A double-walled fuel tank has two emergency vents, one on the inner tank and one on the outer basin. This part is the threaded socket that holds a vent. One design should serve both places, 600 a year.

- Locate in a 165.3 mm hole: in the inner tank's top (5 mm plate, axis upright) or the basin's end wall (6 mm plate, axis level). Nothing may project inside.
- Take a 5 inch NPT male thread, screwed in 20 mm.
- On the inner tank, carry the edge of a 5 mm deck whose underside is 25 mm above the plate and whose hole is 167 mm. The joint must keep out rain that stands on the deck.
- On the end wall, carry a cast elbow and lid of 13.7 kg. The lid's centre is 223 mm from the wall.
- Seal against diesel vapour, outdoors, for the life of the tank.

Every feature is round and on one axis, so the boss is turned, from S235 that welds to the tank plates.

- **Spigot:** 165 mm across and 4 mm long. It centres the boss in its hole and ends short of the inside of either plate.
- **Collar:** 189 mm across and 25 mm high. Its height equals the gap under the deck, so the deck rests on it, with 11 mm of overlap all round. On either plate it gives a 12 mm land round the hole to weld to.
- **Neck:** 165 mm across, up to 65 mm from the plate. It stands 35 mm above the deck, so rain must stand deeper than that to reach the mouth.
- **Thread:** 30 mm long for the 20 mm that is screwed in. It begins 5 mm above the deck, clear of the joint there.

The elbow and lid bend the boss with at most 13.7 x 9.81 x 0.223 = 30 N m. The 12 mm of wall outside the thread takes that with stresses below 1 MPa.

CAD program (OpenSCAD, mm):

```openscad
// Vent boss.

$fn = 192;

TUBE = 25;
BOSS_H = 65;
NPT5 = 141;
VENT_BOSS_D = 165;
BOSS_RIM = 12;
BOSS_PILOT = 4;
CHAMFER = 0.5;

// Half section of the boss as (radius, height), its outside corners chamfered by c.
module boss_profile(d, thread_d, c = CHAMFER) {
    bore = thread_d / 2;
    body = d / 2;
    rim = body + BOSS_RIM;

    polygon([
        // pilot
        [bore, -BOSS_PILOT + c],
        [bore + c, -BOSS_PILOT],
        [body - c, -BOSS_PILOT],
        [body, -BOSS_PILOT + c],
        [body, 0],
        // rim
        [rim - c, 0],
        [rim, c],
        [rim, TUBE - c],
        [rim - c, TUBE],
        [body, TUBE],
        // top
        [body, BOSS_H - c],
        [body - c, BOSS_H],
        [bore + c, BOSS_H],
        [bore, BOSS_H - c]
    ]);
}

module boss() {
    rotate_extrude()
        boss_profile(VENT_BOSS_D, NPT5);
}

boss();
```
